A hot platinum wire in a vacuum gauge needs its lower end held in place, and its current led back to a contact pin. Design the piece that does both.

Zero is the inner end of that pin, downward positive. The pin is 1 mm thick and reaches up to an earthed plate at -3.5 mm; stay 0.8 mm clear of the plate. The platinum wire runs parallel to the pin, 7.1 mm from its axis. It is held at 25.5 mm by a light sprung arm of 0.1 mm wire, which pulls with 0.01 N. The arm's leg needs 3 mm of straight metal to be welded along, and 1 mm of it must hang free below.

Expect 500 g of shock, 0.13 A, vacuum and a 150 °C bake. Solder and cement are not allowed. We build 5,000 heads a year, with one support in each.

Nothing here calls for a bend, so the support is a straight post, cut from 304 wire and deburred. It spot welds readily and is clean in vacuum.

It laps the pin by 2.5 mm, which leaves 1 mm to the earthed plate. It ends at 24.5 mm, so the arm's leg has its 1 mm free. That makes 27 mm in all.

Shock sets the diameter. At 0.8 mm, the free 24.5 mm weighs about 0.1 g. At 500 g that is 0.48 N, and 0.48 x 12.3 / 0.050 = about 120 MPa at the pin's end, against a yield of about 210 MPa. A 0.4 mm post would see twice that and bend.

The arm's steady pull moves the tip by only about 0.005 mm, so the platinum wire stays where it was welded.

CAD program (CadQuery, mm):

```python
"""Filament support. Z = 0 is its lower end, 24.5 mm below the pin's inner end; Z points up, toward the plate."""

import cadquery as cq

SUPPORT_D, SUPPORT_L = 0.8, 27

result = cq.Workplane("XY").circle(SUPPORT_D / 2).extrude(SUPPORT_L)
```
